A child's prosthetic hand needs 150 outer finger links a year, each giving a digit its gripping pad, pressed with 3 N, and holding the ends of its two cords where fingers can reach the knots. From the middle joint's axis, the link straddles a 5 mm tongue of 7 mm radius, turns 0 to 90° toward the palm, and when straight rests on two ridges that stand 5 mm behind the axis and rise 8.2 mm above it; its hinge pin, 13 mm long, 5.6 mm in diameter and 4 mm over flats, has an 8 × 4 × 1.6 mm head at one end and 1.3 mm long barbs at the other, and must turn with the link. The closing cord, 1 mm thick with up to 35 N, arrives 4.8 mm below the axis and the opening elastic, 1.5 mm thick, 5.1 mm above it, while the fingers' 17 mm pitch and the wanted finger length leave 55 mm ahead of the axis.

The pad works against objects, so the link hooks: it bends down by 30° from 27 mm on and ends in a 7.5 mm radius, 49.7 mm from the axis. It is printed in PLA on its flat back, with support under the sloping nail.

The width is 13 mm at the joint, to hold the pin's full length, and narrows to about 10 mm. The fork is 5.6 mm wide. Its holes have flats, and oblong recesses take the head and the barbs, so the pin turns with the link and nothing protrudes.

Each cord is tied round a 3 × 2.2 mm bar, one in a window in the back and one in a trough underneath. The bars span only 5 mm, so they print as short bridges. The lower one sees 35 × 5 / 8 = 22 N mm, about 7 MPa.

The wings end 5 mm behind the axis, where they meet the ridges.

The model, in build123d:

```python
"""Fingertip. Its origin lies on the middle joint's axis."""

import math
from build123d import *

PIN_HOLE = 6
PIN_PLAY, SIDE_PLAY, SWING_PLAY = 0.4, 0.3, 0.5  # on the diameter, beside a tongue, round a lug
PIN_FLATS, PIN_HEAD = 2, 2  # a pin is so much thinner, and its head so much wider, than its hole
HEAD_LENGTH = 1.6
BARB_LENGTH = 1.6
FINGER_WIDTH = 13
TIP_WIDTH = 10
SEGMENT = 28
JOINT_R = 7
TONGUE = 5
FORK = TONGUE + 2 * SIDE_PLAY
WING = 5  # the fingertip's wings end so far behind its pin
TIP_BEND_AT, TIP_BEND, TIP_LENGTH, NAIL_WIDTHS = 27, 30, 21, (11, 10, 7.5)
PAD_R, PAD_BELOW, PAD_SLOPE, NECK_R = 7.5, 6, 40, 14  # the pad's centre lies so far under the nail
WINDOW, UPPER_BAR, LOWER_BAR, TIE_BAR = (11, 24), (19, 4.5), (20, -3.4), (3, 2.2)
ELASTIC_D = 1.5


def tan(degrees):
    return math.tan(math.radians(degrees))


def across(y):
    """The plane across the hand at y; its own axes are x and z, and it faces the elbow."""
    return Plane.XZ.offset(-y)


def pin_seat(half, hole=PIN_HOLE, head=HEAD_LENGTH, barbs=BARB_LENGTH):
    """The room for a pin along x in lugs that reach to +-half: a hole whose flats key the pin, and oblong recesses for its head and barbs."""
    high = hole - PIN_FLATS + PIN_PLAY
    with BuildPart(mode=Mode.PRIVATE) as seat:
        with BuildSketch(Plane.YZ):
            Circle(hole / 2)
            Rectangle(hole, high, mode=Mode.INTERSECT)
        extrude(amount=half + 1, both=True)
        for side, depth in ((-1, head), (1, barbs)):
            if depth:
                with BuildSketch(Plane.YZ.offset(side * (half - depth))):
                    Rectangle(hole + PIN_HEAD + PIN_PLAY, high)
                extrude(amount=side * (depth + 1))
    return seat.part


centre = Vector(TIP_BEND_AT, JOINT_R) + Vector(TIP_LENGTH, -PAD_BELOW).rotate(Axis.Z, -TIP_BEND)
nail, pad = centre + Vector(0, PAD_R).rotate(Axis.Z, -TIP_BEND), centre + Vector(0, -PAD_R).rotate(Axis.Z, -PAD_SLOPE)
neck = (pad.X + (pad.Y + JOINT_R) / tan(PAD_SLOPE), -JOINT_R)
wing, end = (-WING, math.sqrt(JOINT_R ** 2 - WING ** 2)), centre.X + PAD_R + 1
reach, out = JOINT_R + SWING_PLAY, JOINT_R + 1
with BuildPart() as tip:
    with BuildSketch(Plane.YZ):
        with BuildLine():
            Polyline(wing, (-WING, 2 * JOINT_R), (nail.X, 2 * JOINT_R), nail)
            ThreePointArc(nail, centre + Vector(PAD_R, 0), pad)
            FilletPolyline(pad, neck, (0, -JOINT_R), radius=NECK_R)
            ThreePointArc((0, -JOINT_R), (-JOINT_R, 0), wing)
        make_face()
    extrude(amount=FINGER_WIDTH, both=True)
    with BuildSketch():  # the taper in plan
        with BuildLine():
            for side in (1, -1):
                ThreePointArc((side * TIP_WIDTH / 2, -end), (side * FINGER_WIDTH / 2, 0), (side * TIP_WIDTH / 2, end))
                Line((-TIP_WIDTH / 2, side * end), (TIP_WIDTH / 2, side * end))
        make_face()
    extrude(amount=end, both=True, mode=Mode.INTERSECT)
    flanks = tip.faces().sort_by(Axis.X)
    fillet([e for e in flanks[0].edges() + flanks[-1].edges() if e.center().Z < 0], 2)
    for y, width in zip((-out, TIP_BEND_AT, end), NAIL_WIDTHS):  # the flat back and the nail, bevelled at both sides
        with BuildSketch(across(y)):
            with Locations((0, JOINT_R - max(0, y - TIP_BEND_AT) * tan(TIP_BEND))):
                Trapezoid(width + 2 * SEGMENT, SEGMENT, 45, align=(Align.CENTER, Align.MAX))
    loft(ruled=True, mode=Mode.INTERSECT)
    with BuildSketch(Plane.YZ):  # fork
        Circle(reach)
        Polygon((-reach, -reach), (reach, -reach), (reach, 0), (4.5, 0), (4.5, reach), (-reach, reach), align=None)
    extrude(amount=FORK / 2, both=True, mode=Mode.SUBTRACT)
    with BuildSketch(Plane.YZ):  # the window above and the trough below, each with its tie bar
        Polygon((WINDOW[0], 1.2), (WINDOW[1], 1.2), (WINDOW[1], out), (WINDOW[0], out), align=None)
        Polygon((0, -out), (WINDOW[1], -out), (WINDOW[1], 0), (0, 0), align=None)
        with Locations(UPPER_BAR, LOWER_BAR):
            RectangleRounded(*TIE_BAR, 0.6, mode=Mode.SUBTRACT)
    extrude(amount=TONGUE / 2, both=True, mode=Mode.SUBTRACT)
    with BuildSketch(Plane.YZ):  # the elastic's notch, and its way under the bridge
        Polygon((0, 2.5), (WINDOW[0] + 1, 2.5), (WINDOW[0] + 1, 5.6), (8, 5.6), (8, out), (0, out), align=None)
    extrude(amount=ELASTIC_D, both=True, mode=Mode.SUBTRACT)
    add(pin_seat(FINGER_WIDTH / 2), mode=Mode.SUBTRACT)

result = tip.part
```
